Design the rotating shaft of a short machine feed. Its bearing shoulder is z = 0, plus toward the nut.

Drive side: bearing and hub, 10 mm bores, fill z = 0 to -30, clamped by an M6 screw in the end. The 3 x 3 x 14 key starts at z = -1.5.

Nut side: the nut is 40 long with a 16.8 bore, its mouths chamfered 45° to 18.4. It must travel at least 35 mm, 10 mm a turn, right hand. Its 3.5 mm balls run on a 16.6 mm circle, touch at 45°, and lie 5 to 33 mm from its drive end. Crossing back over the land, their undersides pass 8.05 from the axis.

An 18 x 1.6 washer and M6 x 12 screw, head 4 high, close the free end. The nut must not run off the drive end against 2 kN.

Peaks: 2 kN both ways, 3.5 N m. Overall limit 135 mm, washer and head included. We make 300 yearly, without a thread grinder.

With no grinding of the track after hardening, the steel has to keep its shape. I turn the shaft from nitriding steel 31CrMoV9, stress-relieve it, cut the track to size with a ball cutter, nitride and lap. Only the journal is ground, to 10 h6, with a 9.6 mm relief at the shoulder.

- **Land:** 16 mm, so crossing balls clear it by 0.05. The track's edges are chamfered at 45° to ease them up.
- **Length:** 80 mm beyond the collar holds the 40 mm nut and 40 mm of travel. The whole comes to 121.1 mm with washer and head.
- **Track:** open at the free end, full depth for 76 mm, then rising out over 2. With the nut at the collar, its last loaded balls are still on full depth.
- **Collar:** 17.5 mm, wider than the bore, with a 45° cone that seats in the nut's mouth.
- **Journal:** the 8.2 mm core beside the keyway sees 16 x 3500 / (π x 8.2³) = 32 MPa at peak torque. The journal is 29.5 mm long, 0.5 mm short of the hub's face, because a bearing's width may be 0.12 mm under size: on a journal flush with the hub, the end screw's washer would then land on the shaft and leave bearing and hub loose. The M6 hole in this end is drilled 13.5 mm deep, so its full bore stops 0.5 mm short of the keyway.

The model, in build123d:

```python
"""Screw shaft: axis Z, free end at z = 0, keyway toward +X. The brief's z = 0, the bearing shoulder, is at z = -86 here."""

import math
from build123d import *

LEAD = 10
BALL_D = 3.5  # graded within 0.01 at assembly, which sets the play to nil
BALL_R = 8.3  # radius of the ball circle
LEAD_ANGLE = math.degrees(math.atan(LEAD / (2 * math.pi * BALL_R)))
ARCH_R, CONTACT = 1.85, 45  # flank radius, and degrees up the flank at which the balls touch
ARCH_OFFSET = (ARCH_R - BALL_D / 2) * math.sin(math.radians(CONTACT))  # of the flank's centre, both ways
ROOT, SHAFT_LIP, NUT_LIP = 5, 72, 80  # the flank's ends; at the static rating a ball bears up to 71 degrees
SHAFT_FLARE, NUT_FLARE = 45, 10  # straight sides above the lips; the shaft's ease the balls over the land
BOSS_L = 10
MOUTH_D = 18.4
EDGE = 0.5  # chamfers
STRIP_Z = -11
NUT_TRACK_Z = STRIP_Z + LEAD / 2  # where the track passes +X
SHAFT_D, THREAD_L = 16, 80
COLLAR_D, COLLAR_L = 17.5, 6  # drawn wider than the bore, so that its cone is the nut's rear stop
JOURNAL_D, JOURNAL_L = 10, 29.5  # 10 h6, 0.5 short of bearing and hub, so that the end screw's washer clamps them
KEY_W, KEY_DEEP, KEY_L, KEY_FROM = 3, 1.8, 14, 1.5  # DIN 6885 A, for a 3 x 3 x 14 key
NECK_D, NECK_L, NECK_R = 9.6, 2, 0.5  # grinding relief at the shoulder
END_D, END_CORE, END_THREAD, END_DEEP = 6, 5, 13, 17  # M6, depths
TAIL_THREAD, TAIL_DEEP = 11.5, 13.5  # M6 too, short of the keyway: the machine's 12.9 screw clamps bearing and hub against the collar
CENTRE_D = 7  # 60 degree centres
TRACK_L, RUN_OUT, RUN_OUT_RISE = 76, 2, 1.8  # full depth from the free end, then it rises out
COLLAR_Z = -THREAD_L - COLLAR_L
TAIL_Z = COLLAR_Z - JOURNAL_L
KEY_Z = COLLAR_Z - KEY_FROM - KEY_L / 2
CONE_FOOT, CONE_TOP = ((MOUTH_D - d) / 2 - THREAD_L for d in (SHAFT_D, COLLAR_D))  # the collar's cone matches the nut's mouth
SHAFT_OUT = 20.5  # thread that stands out of the nut's free end, as assembled
KEY_ANGLE = 54  # of the keyway from the nut's +X, as assembled
SHAFT_Z = BOSS_L + SHAFT_OUT
SHAFT_TRACK_Z = (NUT_TRACK_Z + LEAD * KEY_ANGLE / 360 - SHAFT_Z) % LEAD  # where the track passes +X
SHAFT = -1
ON_BASE = (Align.CENTER, Align.CENTER, Align.MIN)


def flank(angle, side, opened=0):
    """A point on the arch, by its angle from the root: how far from the axis, and from the track's middle."""
    a, offset = math.radians(angle), ARCH_OFFSET - opened
    return BALL_R + side * (ARCH_R * math.cos(a) - offset), ARCH_R * math.sin(a) - offset


def arch(side, opened=0):
    """The track's section, square to the helix where this passes +X."""
    top, flare = (SHAFT_LIP, SHAFT_FLARE) if side == SHAFT else (NUT_LIP, NUT_FLARE)
    root, contact, lip = (flank(angle, side, opened) for angle in (ROOT, CONTACT, top))
    rim = (lip[0] - side, lip[1] + math.tan(math.radians(flare)))
    with BuildSketch(Plane.XZ.rotated((LEAD_ANGLE, 0, 0))) as section:
        with BuildLine():
            Line((root[0], 0), root)
            ThreePointArc(root, contact, lip)
            Polyline(lip, rim, (rim[0], 0))
            mirror(about=Plane.XZ)
        make_face()
    return section.sketch.face()


def screwed(z, track_z):
    """The place on a track at height z."""
    return Pos(Z=z) * Rot(Z=360 * (z - track_z) / LEAD)


def tapped(d, thread, core, deep):
    """A blind tapped hole with the drill's 140 degree point, down from z = 0."""
    with BuildPart() as hole:
        with BuildSketch(Plane.XZ):
            Polygon((0, 0), (0, -deep - core / 2 * math.tan(math.radians(20))), (core / 2, -deep),
                    (core / 2, -thread), (d / 2, -thread), (d / 2, 0), align=None)
        revolve(axis=Axis.Z)
    return hole.part


section = arch(SHAFT)
turn = sweep(section, Helix(LEAD, LEAD, BALL_R), is_frenet=True)
run_out = loft([screwed(-RUN_OUT * i / 6, 0) * Pos(X=RUN_OUT_RISE * i / 6) * section for i in range(7)])
end_hole = tapped(END_D, END_THREAD, END_CORE, END_DEEP)
tail_hole = tapped(END_D, TAIL_THREAD, END_CORE, TAIL_DEEP)
journal, collar, land = JOURNAL_D / 2, COLLAR_D / 2, SHAFT_D / 2
with BuildPart() as shaft:
    with BuildSketch(Plane.XZ):
        Polygon((0, 0), (0, TAIL_Z), (journal - EDGE, TAIL_Z), (journal, TAIL_Z + EDGE), (journal, COLLAR_Z),
                (collar - EDGE, COLLAR_Z), (collar, COLLAR_Z + EDGE), (collar, CONE_TOP), (land, CONE_FOOT),
                (land, -EDGE), (land - EDGE, 0), align=None)
        with Locations((NECK_D / 2, COLLAR_Z)):
            RectangleRounded(NECK_L, NECK_L, NECK_R, align=(Align.MIN, Align.MAX), mode=Mode.SUBTRACT)
    revolve(axis=Axis.Z)
    add(screwed(-TRACK_L, SHAFT_TRACK_Z) * run_out, mode=Mode.SUBTRACT)
    for z in range(0, THREAD_L, LEAD):
        add(screwed(z - TRACK_L, SHAFT_TRACK_Z) * turn, mode=Mode.SUBTRACT)
    for end, hole in ((Pos(), end_hole), (Pos(Z=TAIL_Z) * Rot(X=180), tail_hole)):
        with Locations(end):
            add(hole, mode=Mode.SUBTRACT)
            Cone(CENTRE_D / 2, 0, CENTRE_D / 2 / math.tan(math.radians(30)), rotation=(180, 0, 0), align=ON_BASE, mode=Mode.SUBTRACT)
    with BuildSketch(Plane.YZ.offset(journal)):
        with Locations((0, KEY_Z)):
            SlotOverall(KEY_L, KEY_W, rotation=90)
    extrude(amount=-KEY_DEEP, mode=Mode.SUBTRACT)

result = shaft.part
```
